- This sprung plate holds 1.2 mm strip flat in a die's forming section and strips the parting punch.
- Datum: section centre, x along the strip, mm.
- At rest its back is 32 mm from the punch plate and its strip face 60 mm. Travel 10, at most 13.
- 25 mm springs, 13 kN together when shut: (−117, ±65), (−47, ±150), (53, ±150), (105, ±20).
- Shoulder bolts, M10 thread: (−141, ±127), (−1, ±170), (113, ±155).
- 20 mm guide pins: (−140, 168), (140, ±168), (−133, −168).
- Forming blocks pass at x −65 to 79, |y| 38 to 127, and x 79 to 151, |y| 66 to 142.
- Pilots: 5.98 mm at (80, 0), (154, 0), on 10 mm shanks that end 2 mm short of the plate's back at rest; sliding 7.97 mm at (−68, 0), (6, 0).
- Hard insert, 60 × 44 × 15, at (−126, 0), guides a 13 × 22 punch at (−142, 0). An M6 screw at (−105, 0) holds it from the back.
- Ribs, 10 × 44, 1.5 high, 13 either side of x = 117, 43, −31, −105, −179.
- Wire-cutting limit 450. 12 yearly.

At 332 × 386 × 28 mm the plate fits the wire-cutting machine. It is C45, milled, bored and ground, and left soft: bushes at the guide pins and the hard insert at the punch take the wear there.

- Wire-cut windows clear the forming blocks by 1 mm at their ends and outer sides. A 26 mm band stays between the larger pair to hold the part's web.
- Reliefs of 14 × 48 mm, 6 mm deep, clear the ribs by 2 mm all round.
- The insert's pocket has 0.015 mm of play a side, so the insert stays in line with its punch.
- Four 25 mm bores take bonded bushes. One pin stands 7 mm off the rectangle, so the plate goes on one way only.
- The sliding pilots run in 8 mm bores with 0.03 mm play.
- The springs' centre lies at x = −1.5, almost under the middle bolts. Without the pair at x = 113 the plate would balance there and could tip. That pair is tapped blind, 19 mm deep.

The part in CadQuery (millimetres):

```python
"""Form stripper, its back on z = 0 and its strip face up.

x runs from the middle of the whole die: the section's centre, the brief's datum, lies at x = -333 (FORM_X).
"""

import cadquery as cq


def span(x0, x1, y0, y1, radius=0):
    """A rectangle: x, y, length, width, radius."""
    return (x0 + x1) / 2, (y0 + y1) / 2, x1 - x0, y1 - y0, radius


def grown(rect, by):
    x, y, length, width, radius = rect
    return x, y, length + 2 * by, width + 2 * by, radius + by


def both(*items):
    """Places or rectangles on both sides of the strip's centre line."""
    return [(i[0], side * i[1], *i[2:]) for i in items for side in (-1, 1)]


PLATE_L, PLATE_W, SEAM, PLATE_CHAMFER = 332, 386, 1, 0.8
STRIPPER_T = 28
PITCH, FIRST_STATION = 74, 450
STATION = [FIRST_STATION - n * PITCH for n in range(14)]
BETWEEN = [x - PITCH / 2 for x in STATION]
RIB_OFFSETS = (-13, 13)
RELIEF_DEPTH = 6
RELIEFS = [(x + dx, 0, 14, 48, 6.5) for x in STATION[1:] for dx in RIB_OFFSETS]
CLEAR = {6: 6.6, 8: 9, 10: 11}
BOLT_THREAD = 10
BOLT_TAP_DEPTH = 19
SPRING_HOLE, SPRING_SEAT = 26, 1
PIN_X, PIN_Y = 140, 168
BUSH_D = 25
BUSH_HEAD_D = 28
HEAD_H = 5
HEAD_PLAY = 1
SMALL_D, POINT_PLAY = 6, 0.1
SHANK_HOLE, SHANK_HOLE_DEPTH = 11, 13
BYPASS = 0.5  # where two cuts meet, one steps across the other, and leaves neither cusp nor sliver
SLIT_PUNCH_L = 12
PARTING_PUNCH = (BETWEEN[12], 0, SLIT_PUNCH_L + 2 * BYPASS, 22, 1)
SPRUNG_D = 8
INSERT_T = 15
INSERT_PLAY = 0.015
PARTING_INSERT, PARTING_INSERT_SCREW = span(-489, -429, -22, 22, 5), (STATION[12], 0)

FORM_X = -PLATE_L - SEAM
FRONT_PINS = (-133, PIN_X)  # one off its place lets the stripper go on one way only
THROUGH_BOLTS = both((-474, 127), (-334, 170))  # their threads run through the stripper
BLIND_BOLTS = both((-220, 155))  # they hold the inner end level against its springs
SPRINGS = both((-450, 65), (-380, 150), (-280, 150), (-228, 20))
PILOTS = [(x, 0) for x in BETWEEN[8:10]]
SPRUNG_PILOTS = [(x, 0) for x in BETWEEN[10:12]]
WINDOWS = [*both(span(-399, -254, 13, 128), span(-255, -181, 36, 143)), grown(PARTING_PUNCH, 0.5)]  # through the stripper
PINS = [(FORM_X + x, PIN_Y) for x in (-PIN_X, PIN_X)] + [(FORM_X + x, -PIN_Y) for x in FRONT_PINS]
FORM_RELIEFS = [r for r in RELIEFS if abs(r[0] - FORM_X) < (PLATE_L + r[2]) / 2]


def holes(places, d, depth=STRIPPER_T):
    """Holes from the back, at z = 0; through, without a depth."""
    return cq.Workplane("XY").pushPoints(places).circle(d / 2).extrude(depth)


def prism(rect, z, height):
    x, y, length, width, radius = rect
    body = cq.Workplane("XY").box(length, width, height, centered=(True, True, False))
    if radius:
        body = body.edges("|Z").fillet(radius)
    return body.translate((x, y, z))


stripper = (
    cq.Workplane("XY", origin=(FORM_X, 0, 0))
    .box(PLATE_L, PLATE_W, STRIPPER_T, centered=(True, True, False))
    .faces("<Z or >Z").edges().chamfer(PLATE_CHAMFER)
)

for r in FORM_RELIEFS:
    stripper = stripper.cut(prism(r, STRIPPER_T - RELIEF_DEPTH, RELIEF_DEPTH))
stripper = stripper.cut(prism(grown(PARTING_INSERT, INSERT_PLAY), STRIPPER_T - INSERT_T, INSERT_T))
for r in WINDOWS:
    stripper = stripper.cut(prism(r, 0, STRIPPER_T))

stripper = (
    stripper
    .cut(holes(PINS, BUSH_D))
    .cut(holes(PINS, BUSH_HEAD_D + HEAD_PLAY, HEAD_H))
    .cut(holes(THROUGH_BOLTS, BOLT_THREAD))
    .cut(holes(BLIND_BOLTS, BOLT_THREAD, BOLT_TAP_DEPTH))
    .cut(holes(SPRINGS, SPRING_HOLE, SPRING_SEAT))
    .cut(holes(PILOTS, SMALL_D + POINT_PLAY))
    .cut(holes(SPRUNG_PILOTS, SPRUNG_D))
    .cut(holes(PILOTS, SHANK_HOLE, SHANK_HOLE_DEPTH))
    .cut(holes([PARTING_INSERT_SCREW], CLEAR[6]))
)

result = stripper
```
